A holder for four AA cells, 106 g when full, is screwed under a robot's deck and must not rock or rattle. Take the holder's centre as origin, x forward: it measures 58 x 62 mm, and its two screws are at (0, ±15), on one line across. Ahead of x = 4.5 it rests against the chassis sheet. Behind that there is a 1.5 mm gap up to the deck, broken only by two round nut heads, 6.3 mm across, at the screws. This part fills the gap at the rear, goes on by hand and stays put when the holder comes off; 3,000 a year.

With both screws on one line, the holder could tip about them, since nothing supports it further back. A pad near the rear edge gives the missing support.

Adhesive foam takes up small errors as long as it is squeezed, and stays on the deck when the holder is removed. At 1.5 mm thick it would only just fill the gap and wouldn't press on the holder, which could still rock and rattle if the foam were a little thin or the gap a little wide. So the pad is 2 mm thick, in soft foam, and the screws squeeze it by 0.5 mm, a quarter of its thickness. It then pushes the holder's rear down, and so holds its front up against the chassis. It is cut from sheet with a steel-rule die, which is cheap for a plain outline.

The pad is 22 x 56 mm. Centred 17.5 mm behind the holder's middle, it ends 0.5 mm inside the holder's rear edge and clears the nut heads by about 3 mm. The corners are rounded to 3 mm so that they don't peel.

The part in OpenSCAD (millimetres):

```openscad
// Cell pad. The origin is the middle of its lower face, 17.5 behind the holder's centre; x is forward and z points up to the deck.

$fn = 96;

PAD_T = 2;  // soft foam, drawn free; the holder's screws squeeze it to the gap's 1.5
PAD_L = 22;
PAD_W = 56;
PAD_R = 3;

linear_extrude(PAD_T)
    offset(r = PAD_R)
        square([PAD_L - 2 * PAD_R, PAD_W - 2 * PAD_R], center = true);
```
